A small generator's rotor turns at 900 a minute on this shaft, which is also one end of the winding and works the contact that makes the pulses.

Stations are from the front bar's inner face:
- Plastic bushes, bore 6, with flanges 1 mm thick on the bars' inner faces at 0 and 89.5; each reaches 7 mm into its bar. End float 0.2 at each flange.
- Pulley, bore 8, from 15 to 27, 2.5 mm pin at 24; glued sleeve, bore 8, from 27 to 37; yoke, bore 8, from 37 to 43, pin at 40. All go on from the front.
- Two coils stand behind the yoke, square to its pin, and leave a radius of 5 mm.
- A 5 mm wide spring rubs at 4, always touching.
- Another, at 11.5, would rest 3.4 mm from the axis. It must lose contact twice a turn, just before the coils line up with it.
- Worst torque 0.25 N m.
- 200 a year.

The shaft has to conduct, bear and switch, so I use free-cutting steel with a nickel finish, which gives the springs a clean surface.

One 7.96 mm seat runs from 1.2 to 43 and takes pulley, sleeve and yoke in turn. The yoke stops against a 9 mm body, which passes between the coils with 0.5 mm to spare on each side. Journals of 5.96 mm run in the bushes and stop short of their outer ends.

The switch is cut into the shaft itself: two flats, 5 mm across, parallel to the pin holes and so facing the same way as the coils. The spring rests at 3.4 mm and the flat lies at 2.5, so it opens by 0.9 mm, starting about 20 degrees early. The flats are 6.6 mm long for a 5 mm spring. They lie in front of the pulley, where no driving torque passes. Tumbling rounds their edges, which would otherwise scrape the spring.

The model, in CadQuery:

```python
"""Rotor shaft."""

import cadquery as cq

CASE_W = 130
WALL = 12
INNER_Y = CASE_W / 2 - WALL
PLAY, FLOAT = 0.04, 0.2  # taken off a shaft's diameter; end float at each shoulder
SHIM_T = 0.5  # room between frame and front wall, filled by a shim ring that is stuck on the bar
BAR_T = 8
FRAME_Y, FRONT_Y = INNER_Y - BAR_T, SHIM_T + BAR_T - INNER_Y  # inner faces of the back and the front bar
JOURNAL_D = 6
SEAT_D = 8
ARBOR_D = 9
LINER_T = 1
HUB_L = 6
PIN_D = 2.5
PULLEY_W = 6
SPAN = FRAME_Y - FRONT_Y
BELT_AT = 18
PULLEY_END = BELT_AT + PULLEY_W / 2 + HUB_L
YOKE_AT = 37
YOKE_T = 6
PULLEY_PIN = PULLEY_END - HUB_L / 2
YOKE_PIN = YOKE_AT + YOKE_T / 2
BREAK_AT = 11.5
COIL_AT = YOKE_AT + YOKE_T
FLATS_AF, FLATS_L = 5, 6.6  # the break


def step(d, z0, z1):
    """A round step along z."""
    return cq.Workplane("XY", origin=(0, 0, z0)).circle(d / 2).extrude(z1 - z0)


front, back, ends = FLOAT + LINER_T, SPAN - FLOAT - LINER_T, BAR_T - FLOAT - 2 * LINER_T

shaft = (
    step(JOURNAL_D - PLAY, -ends, front)
    .union(step(SEAT_D - PLAY, front, COIL_AT))
    .union(step(ARBOR_D, COIL_AT, back))
    .union(step(JOURNAL_D - PLAY, back, SPAN + ends))
    .faces("<Z or >Z")
    .edges()
    .chamfer(0.4)
)

cross_holes = (
    cq.Workplane("YZ")
    .pushPoints([(0, PULLEY_PIN), (0, YOKE_PIN)])
    .circle(PIN_D / 2)
    .extrude(ARBOR_D, both=True)
)

# the break spring leaves the shaft at each flat, just before the cores face the poles
flats = (
    cq.Workplane("XY", origin=(0, 0, BREAK_AT))
    .pushPoints([(0, side * (FLATS_AF + SEAT_D) / 2) for side in (-1, 1)])
    .box(SEAT_D, SEAT_D, FLATS_L)
)

result = shaft.cut(cross_holes).cut(flats)
```
